The steering shaft of a small boat's swivelling thruster stands just behind a cross beam. This bracket carries the shaft's bearing tube on that beam. One a year; wet, outdoors.

Datum: the steering axis, and the plane under the bearing tube's flange.
- The beam's rear face is 24.7 mm ahead, from 0 to 38 mm up, with M4 threads at x ±24, 13 and 30 mm up.
- The tube has a 15 mm pilot that reaches 4 mm below the plane and must stand proud underneath. Four M3 screws come from below on a 24 mm circle at 45°.
- A servo bracket bolts on with two M4 at x ±25, 53 mm up.
- Side plates, 67 mm apart, are welded to its edges.
- A 4 mm pin on the shaft, 22 mm from the axis and aft at neutral, must stop at ±40° against 55 N.
- A knock puts 80 N aft on the thruster, 147 mm below.

An upright face for the beam and a level one for the tube make an L, so I fold it once from laser-cut 5052, which also takes the side plates' welds.

The thickness is 3.04 mm, so the 4 mm pilot stands about 1 mm proud below. The knock bends the shelf with 80 N x 145 mm = 11.6 N m. On 67 x 3.04 mm alone that is about 113 MPa, below the sheet's yield away from the welds, and the side plates take most of it. Prying about the beam's top edge, it pulls each lower beam screw with about 300 N.

The stops are cut into the shelf as an arc slot, 5 mm wide at 22 mm radius, whose ends meet the pin at ±40°. That needs no extra piece. The shelf runs 31 mm aft, which leaves 6.5 mm of metal behind the slot, and its corners are rounded to 14 mm.

The upright leg ends 66 mm up, 13 mm above the bracket's bolts.

The part in CadQuery (millimetres):

```python
"""Mast foot.

The steering axis is x = y = 0, with y aft and z up; the plane under the bearing tube's flange is z = 190.
"""

import math
import cadquery as cq

INCH = 25.4
SIDES = (-1, 1)
M3_CLEAR = 3.4
M4_CLEAR = 4.5
DECK_Z = 190
BEAM_W = 2.375 * INCH
FRONT_Y, BEAM_PITCH = 230, 203
FRONT_BEAM_Y = FRONT_Y + BEAM_W / 2
REAR_BEAM_Y = FRONT_BEAM_Y + BEAM_PITCH
STERN_Y = REAR_BEAM_Y + BEAM_W / 2
STEER_Y = 518
STEER_STOP = 40
FOOT_W, FOOT_TOP, FOOT_T, FOOT_R = 67, DECK_Z + 66, 3.04, 3.2
FOOT_SHELF_Z, FOOT_SHELF_END, FOOT_SHELF_R = DECK_Z, 31, 14
FOOT_SCREW_X = 24
FOOT_SCREWS = [(side * FOOT_SCREW_X, DECK_Z + z) for side in SIDES for z in (13, 30)]
MAST_BOLT_X = 25
MAST_BOLT_Z = DECK_Z + 53
TUBE_D = 15
TUBE_PCD = 24
COLLAR_ARM = 22
PIN_D = 4
STOP_SLOT_W = 5
ARM_ANGLES = (45, 135, 225, 315)


def polar(radius, angle):
    return radius * math.cos(math.radians(angle)), radius * math.sin(math.radians(angle))


def slot_arc(workplane, radius, start, end, width):
    """A round-ended slot along an arc about the workplane's origin."""
    inner, outer = radius - width / 2, radius + width / 2
    middle = (start + end) / 2
    (start_x, start_y), (end_x, end_y) = polar(radius, start), polar(radius, end)
    start_dx, start_dy = polar(width / 2, start - 90)
    end_dx, end_dy = polar(width / 2, end + 90)
    return (
        workplane.moveTo(*polar(outer, start))
        .threePointArc(polar(outer, middle), polar(outer, end))
        .threePointArc((end_x + end_dx, end_y + end_dy), polar(inner, end))
        .threePointArc(polar(inner, middle), polar(inner, start))
        .threePointArc((start_x + start_dx, start_y + start_dy), polar(outer, start))
        .close()
    )


FOOT_Y = STERN_Y - STEER_Y
TUBE_SCREWS = [polar(TUBE_PCD / 2, angle) for angle in ARM_ANGLES]
STOP_ARC = STEER_STOP - math.degrees((STOP_SLOT_W - PIN_D) / 2 / COLLAR_ARM)

foot = (
    cq.Workplane("YZ")
    .polyline([
        (FOOT_Y, FOOT_TOP),
        (FOOT_Y, FOOT_SHELF_Z - FOOT_T),
        (FOOT_SHELF_END, FOOT_SHELF_Z - FOOT_T),
        (FOOT_SHELF_END, FOOT_SHELF_Z),
        (FOOT_Y + FOOT_T, FOOT_SHELF_Z),
        (FOOT_Y + FOOT_T, FOOT_TOP),
    ])
    .close()
    .extrude(FOOT_W / 2, both=True)
)

# The bend, inside and outside
foot = foot.edges(cq.selectors.NearestToPointSelector((0, FOOT_Y + FOOT_T, FOOT_SHELF_Z))).fillet(FOOT_R)
foot = foot.edges("|X and <Y and <Z").fillet(FOOT_R + FOOT_T)

foot = foot.edges("|Z and >Y").fillet(FOOT_SHELF_R)
foot = foot.edges("|Y and >Z").fillet(2)

foot = (
    foot.copyWorkplane(cq.Workplane("XZ", origin=(0, FOOT_Y, 0)))
    .pushPoints(FOOT_SCREWS + [(side * MAST_BOLT_X, MAST_BOLT_Z) for side in SIDES])
    .hole(M4_CLEAR, FOOT_T)
)

shelf = cq.Workplane("XY", origin=(0, 0, FOOT_SHELF_Z))
foot = (
    foot.copyWorkplane(shelf)
    .circle(TUBE_D / 2 + 0.15)
    .cutBlind(-FOOT_T)
    .copyWorkplane(shelf)
    .pushPoints(TUBE_SCREWS)
    .circle(M3_CLEAR / 2)
    .cutBlind(-FOOT_T)
)
# The shaft's pin stops at the ends of this slot
foot = foot.cut(slot_arc(shelf, COLLAR_ARM, 90 - STOP_ARC, 90 + STOP_ARC, STOP_SLOT_W).extrude(-FOOT_T))

result = foot
```
